Twenty-eight of these, hinged end to end, form one track of a small indoor robot, so 168,000 are needed a year. Hinge axes are 25.6 mm apart and the track is 36 mm wide. The hinge pin is steel, 1.4 mm across, with a knurl of 1.52 to 1.56 mm under a 2 mm countersunk head that must end flush. Toothed wheels 17 and 15.5 mm wide drive and guide it from inside: their teeth have 1.6 mm pitch and 20° flanks, and their tips come within 1.74 mm of the line through the pins when a link's middle rests on a wheel. On the smaller wheel neighbouring links bend 60° inward. The track must grip the floor, stay on the wheels in a skidding turn, and carry 13 N. Builders pin it by hand and replace single links.

PP is cheap at this count and gives round a pressed pin without cracking. The load is small: 13 N on some 27 mm² round the tongue's bore is 0.5 MPa.

One end is a fork, the other a 17 mm tongue. The fork's 1.44 mm bore grips the knurl; the tongue's 1.6 mm bore turns freely. I set that bore back by 0.1 mm, half its play, so a taut track keeps its 25.6 mm pitch.

A rack runs along the inside. Only its six middle teeth are full height; the rest are low ridges, so a wheel meshes where the link seats and not across a hinge. Two pairs of horns, 18 mm apart and 6.5 mm high, straddle the wheels and lean back at the top to lead them in. Outside, four zigzag rows of bars stand 1.4 mm deep for grip. The mould parts in the plane of the pins, and two slides core the bores.

The model, in CadQuery:

```python
"""Track link. Tread toward -z; rack and guide horns toward +z."""

import math
import cadquery as cq

TRACK_W = 36
LINK_PITCH = 25.6  # from pin to pin, with the track pulled taut
LINK_T = 3.2
KNUCKLE_R = 2.4  # also from the pin to the top of the tread
TONGUE_W = 17
FORK_W = 17.4
NOTCH = 3.4  # from a pin to the body of either link
LINK_CORNER = 1
TREAD_ROWS = 4
TREAD_START = -2.6
TREAD_BAR = 2.4
TREAD_DEPTH = 1.4  # between the knuckles
TREAD_RISE = 3
TREAD_INNER = (0.5, 8.3)
TREAD_OUTER = (9.5, 17.6)
HORN_IN = 9
HORN_PITCH = 9.6
HORN_H = 6.5
HORN_BASE = (2.2, 6.4)
HORN_TIP = (1.2, 3.2)
LINK_EJECTOR = (4, 14.5)  # diameter of the ejector pins' marks, and their distance from the middle
EJECTOR_DEPTH = 0.15
RACK_TEETH = 16
DRIVING_TEETH = 6  # in the middle of a link, where it seats on a wheel
RACK_LINE = 2.35  # from the pin to the rack's datum line
RIDGE_TOP = 1.9  # the teeth toward the hinges end here, so that a wheel crosses each hinge out of mesh
TOOTH_PITCH = LINK_PITCH / RACK_TEETH
MODULE = TOOTH_PITCH / math.pi
ADDENDUM = 1.2  # modules: long teeth on wheel and rack, 1.2 deep in mesh
PRESSURE_ANGLE = 20
TOOTH_THIN = 0.07  # off each tooth of wheel and rack, for backlash
PIN_D = 1.4
FORK_BORE = 1.44
TONGUE_BORE = 1.6  # a moulded running fit, cored from both ends
BORE_CHAMFER = 0.4  # leads the pin in, and seats its head
TONGUE_BACK = (TONGUE_BORE - PIN_D) / 2  # the tongue's bore lies so far short of the pitch: its play adds no length to the loop


def polar(radius, angle):
    return cq.Vector(radius * math.cos(math.radians(angle)), radius * math.sin(math.radians(angle)))


def slope(angle):
    return math.tan(math.radians(angle))


def trapezoid(x, y, width, height, angle):
    """Corners of a trapezoid that stands on the middle of its base, (x, y)."""
    base, top = width / 2, width / 2 - height / slope(angle)
    return [(x - base, y), (x + base, y), (x + top, y + height), (x - top, y + height)]


def link_body():
    """A link without its details: the fork's pin lies on y = 0, the tongue's one pitch further."""
    body = (
        cq.Workplane("XY", origin=(0, -KNUCKLE_R - LINK_CORNER, 0))
        .box(TRACK_W, LINK_PITCH - NOTCH + KNUCKLE_R + LINK_CORNER, LINK_T, centered=(True, False, True))
        .edges("|Z")
        .fillet(LINK_CORNER)
    )
    tongue = cq.Workplane("XY", origin=(0, LINK_PITCH, 0)).box(TONGUE_W, 4 * NOTCH, LINK_T)
    fork = cq.Workplane("XY", origin=(0, -3 * NOTCH, 0)).box(FORK_W, 4 * NOTCH, 2 * LINK_T, centered=(True, False, True))
    return body.union(tongue).cut(fork)


def guide_horn():
    """Stands on z = 0, with its guiding face on x = 0."""
    tip_r = HORN_TIP[1] / 2
    shoulder = polar(tip_r, 18) + cq.Vector(0, HORN_H - tip_r)
    lean = (HORN_BASE[0] - HORN_TIP[0]) / 2
    side = (
        cq.Workplane("XZ")
        .polyline([(0, 0), (HORN_BASE[0], 0), (HORN_BASE[0] - lean, HORN_H + 0.1), (lean, HORN_H + 0.1)])
        .close()
        .extrude(HORN_BASE[1], both=True)
    )
    return (
        cq.Workplane("YZ")
        .moveTo(shoulder.x, shoulder.y)
        .threePointArc((0, HORN_H), (-shoulder.x, shoulder.y))
        .lineTo(-HORN_BASE[1] / 2, 0)
        .lineTo(HORN_BASE[1] / 2, 0)
        .close()
        .extrude(HORN_BASE[0])
        .intersect(side)
    )


hollow = (
    cq.Workplane("YZ")
    .polyline(trapezoid(LINK_PITCH / 2, TREAD_DEPTH - KNUCKLE_R - 1, LINK_PITCH - 1, 1, 30))
    .close()
    .extrude(TRACK_W, both=True)
)

tread = cq.Workplane("XY")
for row in range(TREAD_ROWS):
    for (near, far), low, high, first in ((TREAD_OUTER, TREAD_RISE, 0, 0), (TREAD_INNER, 0, TREAD_RISE, 1)):
        y = TREAD_START + (row + first) * LINK_PITCH / TREAD_ROWS
        for way in (-1, 1):
            tread = tread.polyline(
                [
                    (way * near, y + low),
                    (way * far, y + high),
                    (way * far, y + high + TREAD_BAR),
                    (way * near, y + low + TREAD_BAR),
                ]
            ).close()
tread = tread.extrude(-LINK_T)

outline = (
    cq.Workplane("YZ")
    .center(LINK_PITCH / 2, 0)
    .slot2D(LINK_PITCH + 2 * KNUCKLE_R, 2 * KNUCKLE_R)
    .extrude(TRACK_W, both=True)
)

root_w = TOOTH_PITCH / 2 - TOOTH_THIN + 2 * (RACK_LINE - LINK_T / 2) * slope(PRESSURE_ANGLE)
rack = cq.Workplane("YZ")
for k in range(2, RACK_TEETH + 1):
    top = RACK_LINE + ADDENDUM * MODULE if abs(2 * k + 1 - RACK_TEETH) < DRIVING_TEETH else RIDGE_TOP
    rack = rack.polyline(
        trapezoid((k + 0.5) * TOOTH_PITCH, LINK_T / 2, root_w, top - LINK_T / 2, 90 - PRESSURE_ANGLE)
    ).close()
rack = rack.extrude(TONGUE_W / 2, both=True)

link = link_body().cut(hollow).union(tread).intersect(outline).union(rack)

for way in (-1, 1):
    for k in (-1, 1):
        link = link.union(
            guide_horn()
            .rotate((0, 0, 0), (0, 0, 1), 90 - 90 * way)
            .translate((way * HORN_IN, (LINK_PITCH + k * HORN_PITCH) / 2, LINK_T / 2))
        )

link = link.cut(
    cq.Workplane("XY", origin=(0, LINK_PITCH / 2, LINK_T / 2))
    .rarray(2 * LINK_EJECTOR[1], HORN_PITCH, 2, 2)
    .circle(LINK_EJECTOR[0] / 2)
    .extrude(-EJECTOR_DEPTH)
)

for bore, y, width in ((FORK_BORE, 0, TRACK_W), (TONGUE_BORE, LINK_PITCH - TONGUE_BACK, TONGUE_W)):
    for way in (-1, 1):
        end = cq.Plane(origin=(way * width / 2, y, 0), xDir=(0, 1, 0), normal=(way, 0, 0))
        link = link.copyWorkplane(cq.Workplane(end)).cskHole(bore, bore + 2 * BORE_CHAMFER, 90, width / 2)

result = link
```
